- Joins a robot's upper arm to its forearm; 200 a year; weight loads the shoulder.
- Datum: roll axis = x; elbow axis parallel to y, through x 0, z −140.
- Elbow reducer: seat y −54, pilot 108, flange 133, twelve M6 on 121. Motor: face y 59, pilot 70, four M6 on 90.
- Forearm drive: face x 234; M6 at (y, z) ±48, 37; ±54, −36; ±54, −105; 6 mm dowels ±54, −50. Its motor, 60 square, hangs inside, x 91 to 197, z −67.5.
- M32 × 1.5 cable entries: y −76 (x 140, z 16); y 64 (x 124 and 180, z −24).
- On the roll axis at x 94, a grommet for a 16 bore; above it a coupling plate, M4 at y ±22, z 17, reached by hand from above.
- Upper arm passes at y −94.
- 610 N m; in an overrun 23 kN, 120 mm from the elbow axis.
- Two rubber stops on the upper arm: one behind the tail, 120 mm from the elbow axis, reaches to y −26; one under the folded box, 149 mm from the axis, reaches to y −45.

The housing holds two drives at right angles and a room full of leads, and its weight counts at the shoulder. A sand casting in aluminium A356 makes this closed shape in one piece, and at 200 a year a pattern pays where a die would not.

It is poured on its side. One core forms the box round the forearm's motor, another the barrel round the elbow axis. Walls are about 6 mm, and about 8 round the barrel, with draft both ways from the middle plane.

The reducer's 108 mm bore and the motor's 70 mm bore are finished in one set-up, because the motor's shaft drives straight into the reducer. The front face is milled flat for the forearm drive, with bosses behind its screws and dowels.

A web across the box carries the grommet and the coupling plate. Above it is an 84 × 76 mm opening for the hand, with a raised, milled rim for a cover. The tail above the barrel meets one stop when the elbow overruns backward; when it overruns folding, the floor of the box meets the other.

The model, in build123d:

```python
"""Elbow housing."""

import math
from functools import cache
from typing import NamedTuple
from build123d import *

PITCH = {3: 0.5, 4: 0.7, 5: 0.8, 6: 1, 8: 1.25, 10: 1.5, 16: 2}  # ISO 261, coarse
STOCK = 3  # on cast faces that are machined
DRAFT = 1.5
PRESS = 0.02  # interference of dowels, bearing rings and hubs
FACE_GROOVE = (2.381, 1.35)


class Holes(NamedTuple):
    """Like holes that go into a face. kind: drill, tap or ream; a spot face rises from the face instead. lead is the chamfer at the mouth."""
    face: Plane
    at: list
    d: float
    depth: float
    kind: str = "drill"
    blind: bool = False
    fine: float = 0
    lead: float = 0

    @property
    def pitch(self):
        return self.fine or PITCH[self.d]

    @property
    def core(self):
        """The drill that goes before a tap or a reamer."""
        if self.kind == "tap":
            return math.ceil(10 * (self.d - self.pitch) - 1e-6) / 10
        return round(self.d - (0.2 if self.d < 13 else 0.5), 1)

    @property
    def drilled(self):
        return self.depth + (2 * self.pitch if self.kind == "tap" else 1)

    def places(self, lift=0.0):
        return [self.face.location * Pos(u, v, lift) for u, v in self.at]


class Seat(NamedTuple):
    """A round recess that rises from its floor; lead is the chamfer at its mouth, and a seat with one is an H7 fit."""
    floor: Plane
    d: float
    height: float
    lead: float = 0


class Flat(NamedTuple):
    """A faced rectangle, and the stock that comes off it; with a corner radius, it is a pocket."""
    face: Plane
    length: float
    width: float
    height: float
    corner: float = 0


class Groove(NamedTuple):
    """For an O-ring of that bore, in a face."""
    face: Plane
    d: float


class Slot(NamedTuple):
    """Round-ended, from the origin of a face along its X; lead is the chamfer at its mouth, and a slot with one is an H7 fit."""
    face: Plane
    length: float
    width: float
    depth: float
    lead: float = 0


class Rim(NamedTuple):
    """A faced ring, between two radii."""
    face: Plane
    inner: float
    outer: float


class Undercut(NamedTuple):
    """What a disc cutter leaves in the wall of a bore; it rises from the bore's floor."""
    floor: Plane
    d: float
    height: float


def top(z, x=0, y=0):
    return Plane((x, y, z), (1, 0, 0), (0, 0, 1))


def near(y, x=0, z=0):
    return Plane((x, y, z), (1, 0, 0), (0, -1, 0))


def far(y, x=0, z=0):
    return Plane((x, y, z), (1, 0, 0), (0, 1, 0))


def front(x, y=0, z=0):
    return Plane((x, y, z), (0, 1, 0), (1, 0, 0))


def polar(r, angle):
    return r * math.cos(math.radians(angle)), r * math.sin(math.radians(angle))


def ring(circle, count, start=0.0):
    return [polar(circle / 2, start + 360 * k / count) for k in range(count)]


def grid(length, width, u=0, v=0):
    return [(u + a * length / 2, v + b * width / 2) for a, b in ((1, 1), (-1, 1), (-1, -1), (1, -1))]


def flip(at):
    """The same pattern, as the opposite face has it."""
    return [(u, -v) for u, v in at]


def tapped(face, at, m, depth):
    return Holes(face, at, m, depth, "tap", True)


CENTRE = [(0, 0)]
NOTCH_W = 3.175


def notch(face, angle, start, end, depth=3):
    """A zero notch that runs out through a rim, between two radii."""
    return Slot(Plane(face.location * Rot(0, 0, angle) * Pos(start, 0)), end - start, NOTCH_W, depth)


ELBOW_RISE = 140


class Servo(NamedTuple):
    """An AC servo motor. Its flange face is z = 0, its shaft points to +z and its plugs to +y."""
    name: str
    square: float
    corner: float
    flange: float
    length: float
    brake: float
    encoder: float
    pilot: tuple
    shaft: tuple
    key: float
    circle: float
    screw: int
    plug: tuple
    grams: int

    @property
    def holes(self):
        return ring(self.circle, 4, 45)

    def groove(self, face):
        return Groove(face, self.pilot[0] + 4)

    def socket(self, side):
        """The middle of the power plug (side 1) or of the encoder plug (side -1)."""
        wide, high, long = self.plug
        return Vector(side * 0.55 * wide, (self.square + high) / 2, self.encoder - self.length + side * long / 2)


ELBOW_MOTOR = Servo("AC servo motor 200 V 750 W 2.39 Nm with shaft oil seal, 24 V brake, thermal protector and absolute encoder", 80, 104, 8, 150, 38, 30, (70, 3), (19, 35), 6, 90, 6, (20, 16, 24), 3100)


class Cycloidal(NamedTuple):
    """A two-stage cycloidal reducer. Its case flange seats on z = 0, and its carrier faces +z. Pairs are (across, long)."""
    name: str
    flange: tuple
    body: tuple
    pilot: tuple
    carrier: tuple
    bore: float
    case_holes: list
    case_screw: int
    carrier_holes: list
    carrier_screw: int
    pin: list
    grease_ways: tuple  # through the carrier: places, across
    mouth: float  # the recess in the carrier's face that feeds them
    grams: int


SHOULDER_GEAR = Cycloidal("cycloidal reducer size 60N, ratio 121", (183, 22), (150, 40), (150, 20), (130, 48), 24,
                          ring(167, 12, 15), 8, ring(100, 12, 15), 10, ring(100, 1), (ring(56, 3), 12), 74, 8900)
ELBOW_GEAR = Cycloidal("cycloidal reducer size 25N, ratio 137", (133, 20), (108, 34), (108, 20), (92, 42), 20,
                       ring(121, 12, 15), 6, ring(68, 8), 8, ring(68, 1, 22.5), (ring(33, 3), 8), 44, 3800)
SHOULDER_SEAT = -48
ARM_FACE_Y = SHOULDER_SEAT - SHOULDER_GEAR.carrier[1]  # both reducers' carriers bear here
ALU_WALL = 6
ELBOW_R, ELBOW_SKIRT_R, ELBOW_SKIRT_Y, ELBOW_END_Y = 84, 75, -89, 57.5
ELBOW_SEAT, ELBOW_MOTOR_Y = ARM_FACE_Y + ELBOW_GEAR.carrier[1], 59
ELBOW_NEAR, ELBOW_FAR = near(ELBOW_SEAT, 0, -ELBOW_RISE), far(ELBOW_MOTOR_Y, 0, -ELBOW_RISE)
BOX_HALF, BOX_ROOF, BOX_FLOOR, BOX_SHOULDER, BOX_FOOT = 64, 55, -116, 30, 9
BOX_START = 74
NOSE_X = 234
TAIL, TAIL_HALF = [(-5, 47), (-82, -41), (-48, -88), (104, -104), (104, 58)], 50
PAD_AT, PAD_L, PAD_R, PAD_Y = (157, 10), 42, 41, -76
LID, LID_X, LID_Z, LID_OPENING = (108, 108), 143, 60, (84, 76)
LID_SCREWS_AT = grid(94, 92)
LEAD_BORE, LEAD_WEB_X, LEAD_WEB_LOW, LEAD_WEB_TOP = 16, 94, -15, 23
NOSE_SCREWS_AT = [(s * y, z) for y, z in ((48, 37), (54, -36), (54, -105)) for s in (1, -1)]
NOSE_DOWELS_AT = [(54, -50), (-54, -50)]
ELBOW_FITTING_AT, ELBOW_GLANDS_AT, ELBOW_CLAMPS_AT = (140, 16), [(124, -24), (180, -24)], [(194, 14), (10, -20)]
ELBOW_BRACKET_AT = (59, 34)  # a plugged thread high on the tail's near side
ELBOW_FLATS = [Flat(front(NOSE_X, 0, (BOX_ROOF + BOX_FLOOR) / 2), 2 * BOX_HALF + 4, BOX_ROOF - BOX_FLOOR + 4, STOCK + 1),
               Flat(top(LID_Z, LID_X), LID[0] + 6, LID[1] + 4, STOCK + 2)]
ELBOW_NEAR_SEATS = [Seat(ELBOW_NEAR, ELBOW_GEAR.flange[0] + 7, STOCK + 1), Seat(ELBOW_NEAR.offset(-25), ELBOW_GEAR.pilot[0], 25, 1)]
ELBOW_FAR_SEATS = [Seat(ELBOW_FAR, ELBOW_MOTOR.corner + 12, STOCK + 1), Seat(ELBOW_FAR.offset(-21), ELBOW_MOTOR.pilot[0], 21, 0.8)]
ELBOW_CLAMPS = [Holes(near(PAD_Y), ELBOW_CLAMPS_AT[:1], 6, ALU_WALL + 2, "tap"), Holes(far(BOX_HALF), flip(ELBOW_CLAMPS_AT[:1]), 6, ALU_WALL + 1, "tap"),  # for the user's brackets too
                Holes(near(-TAIL_HALF), ELBOW_CLAMPS_AT[1:], 6, ALU_WALL + 1, "tap"), Holes(far(TAIL_HALF), flip(ELBOW_CLAMPS_AT[1:]), 6, ALU_WALL + 1, "tap"),
                Holes(near(-TAIL_HALF), [ELBOW_BRACKET_AT], 6, ALU_WALL + 1, "tap")]
ELBOW_CASE = tapped(ELBOW_NEAR, ELBOW_GEAR.case_holes, 6, 12)
ELBOW_MOTOR_HOLES = tapped(ELBOW_FAR, ELBOW_MOTOR.holes, 6, 13.5)
ELBOW_GROOVE = ELBOW_MOTOR.groove(ELBOW_FAR)
ELBOW_FITTING = Holes(near(PAD_Y), [ELBOW_FITTING_AT], 32, ALU_WALL + 2, "tap", fine=1.5)
ELBOW_GLANDS = Holes(far(BOX_HALF), flip(ELBOW_GLANDS_AT), 32, ALU_WALL + 1, "tap", fine=1.5)
ELBOW_NOSE = tapped(front(NOSE_X), NOSE_SCREWS_AT, 6, 13)
ELBOW_DOWELS = Holes(front(NOSE_X), NOSE_DOWELS_AT, 6 - PRESS, 9, "ream", True)
ELBOW_LID = Holes(top(LID_Z, LID_X), LID_SCREWS_AT, 4, ALU_WALL + 1, "tap")
ELBOW_PLUGS = Holes(ELBOW_FAR, ring(94, 2, 90), 8, 21, "tap")  # grease outlets
ELBOW_PLUG_PLATE = Holes(front(LEAD_WEB_X, 0, 30), [(-22, -13), (22, -13)], 4, ALU_WALL, "tap")
ELBOW_GROMMET = Holes(front(LEAD_WEB_X), CENTRE, LEAD_BORE, ALU_WALL)
ELBOW_NOTCH = notch(near(ELBOW_SKIRT_Y, 0, -ELBOW_RISE), 150, ELBOW_SKIRT_R - 3, ELBOW_R + 3)
UP = (Align.CENTER, Align.CENTER, Align.MIN)


def broken(points):
    """An outline (r, z); a third number is the chamfer on that corner."""
    out = []
    for before, (r, z, *edge), after in zip(points[-1:] + points[:-1], points, points[1:] + points[:1]):
        here = Vector(r, z)
        out += [tuple(here + (Vector(*p[:2]) - here).normalized() * edge[0])[:2] for p in (before, after)] if edge else [(r, z)]
    return out


def spun(points, at=Plane.XY):
    """The outline (r, z), revolved about the normal of a plane."""
    with BuildPart() as part:
        with BuildSketch(Plane(at.origin, at.x_dir, -at.y_dir)):
            Polygon(*broken(points), align=None)
        revolve(axis=Axis(at.origin, at.z_dir))
    return part.part


def face_of(points):
    with BuildSketch() as sketch:
        Polygon(*points, align=None)
    face = sketch.sketch.face()
    return face if face.normal_at().Z > 0 else -face


def drafted(sketch, at, length, draft=DRAFT):
    """A sketch raised from a plane, with draft; a negative length goes the other way."""
    with BuildPart() as part:
        for face in sketch.faces():
            placed = at * face
            way = at.z_dir * math.copysign(1, length)
            extrude(placed if placed.normal_at().dot(way) > 0 else -placed, abs(length), taper=draft)
    return part.part


def oblong(length, width, corner, at=(0, 0)):
    with BuildSketch() as sketch:
        with Locations(at):
            RectangleRounded(length, width, corner)
    return sketch.sketch


def stadium(between, r, at=(0, 0), turn=0):
    with BuildSketch() as sketch:
        with Locations(at):
            SlotCenterToCenter(between, 2 * r, rotation=turn)
    return sketch.sketch


def lean(height):
    return abs(height) * math.tan(math.radians(DRAFT))


def machine(*features):
    """Cuts flats, rims, grooves, slots, seats and holes from the part that is being built."""
    for f in features:
        if isinstance(f, Flat) and f.corner:
            extrude(f.face * oblong(f.length, f.width, f.corner), f.height, mode=Mode.SUBTRACT)
        elif isinstance(f, Flat):
            with Locations(f.face):
                Box(f.length, f.width, f.height, align=UP, mode=Mode.SUBTRACT)
        elif isinstance(f, Groove):
            r, (wide, deep) = f.d / 2, FACE_GROOVE
            add(spun([(r, -deep), (r + wide, -deep), (r + wide, 1), (r, 1)], f.face), mode=Mode.SUBTRACT)
        elif isinstance(f, Slot):
            extrude(f.face.offset(1) * stadium(f.length, f.width / 2, (f.length / 2, 0)), -f.depth - 1, mode=Mode.SUBTRACT)
            if f.lead:
                loft([f.face.offset(z) * stadium(f.length, f.width / 2 + f.lead + z, (f.length / 2, 0)) for z in (1, -f.lead - 0.5)], mode=Mode.SUBTRACT)
        elif isinstance(f, Rim):
            add(spun([(f.inner, 0), (f.outer, 0), (f.outer, STOCK + 1), (f.inner, STOCK + 1)], f.face), mode=Mode.SUBTRACT)
        elif isinstance(f, Undercut):
            with Locations(f.floor):
                Cylinder(f.d / 2, f.height, align=UP, mode=Mode.SUBTRACT)
        elif isinstance(f, Seat):
            r, h = f.d / 2, f.height
            mouth = [(r, h - f.lead), (r + f.lead + 0.2, h + 0.2), (0, h + 0.2)] if f.lead else [(r, h), (0, h)]
            add(spun([(0, 0), (r, 0), *mouth], f.floor), mode=Mode.SUBTRACT)
        elif f.kind == "spot":
            with Locations(*f.places()):
                Cylinder(f.d / 2, f.depth, align=UP, mode=Mode.SUBTRACT)
        else:
            end = [(f.core / 2, -f.depth), (f.core / 2, -f.drilled), (0, -f.drilled - 0.18 * f.core)] if f.blind else [(0, -f.depth)]
            mouth = [(f.d / 2 + f.lead + 1, 1), (f.d / 2, -f.lead)] if f.lead else [(f.d / 2, 1)]
            tool = spun([(0, 1), *mouth, (f.d / 2, -f.depth), *end])
            with Locations(*f.places()):
                add(tool, mode=Mode.SUBTRACT)


def elbow_section(inset):
    """Across the roll drive's box: round shoulders, flat sides, and draft on roof and floor."""
    half, roof, floor, slope = BOX_HALF - inset, BOX_ROOF - inset, BOX_FLOOR + inset, lean(BOX_HALF)
    with BuildSketch() as sketch:
        Polygon((0, floor - slope / 2), (half, floor + slope / 2), (half, roof - slope / 2), (0, roof + slope / 2),
                (-half, roof - slope / 2), (-half, floor + slope / 2), align=None)
        fillet([v for v in sketch.vertices() if abs(v.X) > 1 and v.Y > 0], BOX_SHOULDER - inset)
        fillet([v for v in sketch.vertices() if abs(v.X) > half - 0.01 and v.Y < floor + 5], max(BOX_FOOT - inset, 4))
    return sketch.sketch


def both_ways(sketch, half, edge):
    """A side view, drafted both ways from y = 0, with its outer edges rounded."""
    with BuildPart() as part:
        add(drafted(sketch, near(0), half))
        add(drafted(sketch, near(0), -half))
        fillet(part.faces().sort_by(Axis.Y)[0].edges() + part.faces().sort_by(Axis.Y)[-1].edges(), edge)
    return part.part


def tail_profile(inset):
    with BuildSketch() as sketch:
        add(face_of(TAIL))
        fillet(sketch.vertices(), 12)
        if inset:
            offset(amount=-inset)
    return sketch.sketch


@cache
def elbow_housing_skin():
    """Parted on y = 0. It runs on past its front face, as the core's print."""
    r, land = ELBOW_R, ELBOW_MOTOR.corner / 2 + 3
    with BuildPart() as part:
        with BuildPart() as box:
            extrude(front(BOX_START) * elbow_section(0), NOSE_X + 35 - BOX_START, dir=(1, 0, 0))
            for side in (1, -1):
                split(bisect_by=Plane((BOX_START, side * (TAIL_HALF - 10), 0), z_dir=(-1.5, side, 0)), keep=Keep.BOTTOM)
            with BuildPart() as pad:
                add(drafted(stadium(PAD_L, PAD_R, PAD_AT), near(-30), -30 - PAD_Y, 3))
                fillet(pad.faces().sort_by(Axis.Y)[0].edges(), 4)
            fillet(box.edges(Select.NEW), 6)
        with BuildPart() as barrel:
            add(spun([(0, ELBOW_SKIRT_Y), (r - lean(ELBOW_SKIRT_Y) + 1, ELBOW_SKIRT_Y, 1.5), (r + 1, 0), (r + 1 - lean(ELBOW_END_Y), ELBOW_END_Y, 2),
                      (land + 1, ELBOW_END_Y), (land, ELBOW_MOTOR_Y + STOCK), (0, ELBOW_MOTOR_Y + STOCK)], far(0, 0, -ELBOW_RISE)))
            add(both_ways(tail_profile(0), TAIL_HALF, 6))
            fillet(barrel.edges(Select.NEW), 5)
        add(both_ways(oblong(LID[0] + 3, 50, 5, (LID_X, LID_Z + STOCK + 1 - 25)), LID[1] / 2 + 1, 3))
    return part.part


@cache
def elbow_housing_room():
    """The room for the roll motor and the harness."""
    with BuildPart() as part:
        extrude(front(BOX_START + 20) * elbow_section(ALU_WALL), NOSE_X - BOX_START, dir=(1, 0, 0))
        add(both_ways(tail_profile(ALU_WALL), TAIL_HALF - ALU_WALL, 3))
        extrude(near(0) * oblong(50, 130, 10, (85, -38)), TAIL_HALF - ALU_WALL - 1, both=True)
        with BuildPart():
            with BuildSketch(top(BOX_FLOOR)):
                Polygon((BOX_START, -29), (BOX_START + 22, -BOX_HALF + 7), (BOX_START + 22, BOX_HALF - 7), (BOX_START, 29), align=None)
            extrude(amount=BOX_ROOF - BOX_FLOOR)
            extrude(front(BOX_START) * elbow_section(ALU_WALL), 22, dir=(1, 0, 0), mode=Mode.INTERSECT)
        add(drafted(stadium(PAD_L, PAD_R - 5, PAD_AT), near(-30), -30 - PAD_Y - ALU_WALL - 1, 3))
        extrude(top(PAD_AT[1], LID_X) * oblong(LID[0] - 2 * ALU_WALL + 4, LID[1] - 2 * ALU_WALL + 2, 2), LID_Z - ALU_WALL - PAD_AT[1])
        with Locations(near(0, 0, -ELBOW_RISE)):
            Cylinder(ELBOW_R, 200, mode=Mode.SUBTRACT)
        with BuildSketch(front(NOSE_X - 22), mode=Mode.PRIVATE) as bosses:
            for y, z in NOSE_SCREWS_AT:
                add(stadium(12, 7.5, (y + math.copysign(5, y), z + math.copysign(3, z)), 30 * math.copysign(1, y * z)))
            for y, z in NOSE_DOWELS_AT:
                add(oblong(18, 22, 6, (y + math.copysign(3, y), z + 4)))
        extrude(bosses.sketch, 60, dir=(1, 0, 0), mode=Mode.SUBTRACT)
        web = oblong(ALU_WALL, LEAD_WEB_TOP - LEAD_WEB_LOW, 2, (LEAD_WEB_X - ALU_WALL / 2, (LEAD_WEB_TOP + LEAD_WEB_LOW) / 2))
        extrude(near(0) * web, BOX_HALF, both=True, mode=Mode.SUBTRACT)
        extrude(top(LID_Z - 25, LID_X) * oblong(*LID_OPENING, 14), 55)
        extrude(front(NOSE_X + STOCK, 0, (BOX_ROOF + BOX_FLOOR) / 2) * oblong(2 * BOX_HALF + 10, BOX_ROOF - BOX_FLOOR + 10, 5), 40)
    return part.part


@cache
def elbow_chamber():
    """Reducer pocket and grease chamber, about the elbow's axis."""
    seat, inner = ELBOW_SEAT - STOCK, ELBOW_R - ALU_WALL - 1
    pilot, spigot, land = ELBOW_GEAR.pilot[0] / 2 - STOCK, ELBOW_MOTOR.pilot[0] / 2 - STOCK, ELBOW_GEAR.flange[0] / 2 + 1
    return spun([(0, ELBOW_SKIRT_Y - 30), (ELBOW_SKIRT_R, ELBOW_SKIRT_Y - 30), (ELBOW_SKIRT_R, ELBOW_SEAT + 1, 2), (land + 1, ELBOW_SEAT + 1), (land, seat), (pilot, seat),
                 (pilot, ELBOW_SEAT + 18), (inner, ELBOW_SEAT + 18, 6), (inner, ELBOW_END_Y - 7, 4), (spigot + 26, ELBOW_END_Y - 7), (spigot + 20, ELBOW_MOTOR_Y - 20),
                 (spigot, ELBOW_MOTOR_Y - 20), (spigot, ELBOW_MOTOR_Y + 35), (0, ELBOW_MOTOR_Y + 35)], far(0, 0, -ELBOW_RISE))


with BuildPart() as part:
    add(elbow_housing_skin())
    add(elbow_housing_room(), mode=Mode.SUBTRACT)
    add(elbow_chamber(), mode=Mode.SUBTRACT)
    machine(*ELBOW_FLATS, *ELBOW_NEAR_SEATS, *ELBOW_FAR_SEATS, ELBOW_CASE, ELBOW_MOTOR_HOLES, ELBOW_GROOVE, ELBOW_FITTING, ELBOW_GLANDS, *ELBOW_CLAMPS,
            ELBOW_NOSE, ELBOW_DOWELS, ELBOW_LID, ELBOW_PLUGS, ELBOW_PLUG_PLATE, ELBOW_GROMMET, ELBOW_NOTCH)

result = part.part
```
